Loose pins round the edge of a pallet keep a stack of sheet, 3,000 x 1,500 mm and up to 85 mm high, from sliding off, and are lifted out by hand when they are in the way. Each stands in a 20.5 mm socket, at least 40 mm deep, whose mouth is level with the sheet's bed; socket centres are 3,040 mm apart lengthwise and 1,570 mm crosswise. In a hard stop a pin takes 4.2 kN from the stack, centred about 42.5 mm up. They live indoors among scale, and 120 are needed a year.

The pin must drop in, stand firm and lift out, so it is one turned piece: a 20 spigot, 40 long, and a 25 head with a shoulder that rests on the socket's mouth. Half a millimetre of play lets it out by hand even from a painted socket.

The spigot's root is the weak place. With the load at the mid-height of a full stack it sees 4,200 x 42.5 / 785 = 227 MPa. C45 carries that.

The head is 95 high, 10 above a full stack of 85. A head of 82 would let the top 3 mm slide off over the pins. The head leaves the sheet 7.5 at each end. It keeps the bar's own bright surface, so only the spigot and the chamfers are turned. The pin is blackened; paint would scrape off in the socket.

The part in FreeCAD (millimetres):

```python
"""Stop pin."""

import FreeCAD as App
import Part
from FreeCAD import Vector

PIN_D = 25
PIN_H = 95  # 10 above a full stack
SPIGOT_D = 20
SPIGOT_L = 40


def turned(*profile):
    """A body of revolution about z, from the corners (radius, z) of its half section."""
    points = [Vector(r, 0, z) for r, z in profile]
    face = Part.Face(Part.makePolygon(points + points[:1]))
    return face.revolve(Vector(0, 0, 0), Vector(0, 0, 1), 360)


PIN_PROFILE = [(SPIGOT_D / 2 - 1, -SPIGOT_L), (SPIGOT_D / 2, 1 - SPIGOT_L), (SPIGOT_D / 2, 0), (PIN_D / 2, 0), (PIN_D / 2, PIN_H - 1), (PIN_D / 2 - 1, PIN_H)]

result = turned((0, -SPIGOT_L), *PIN_PROFILE, (0, PIN_H))
Part.show(result)
```
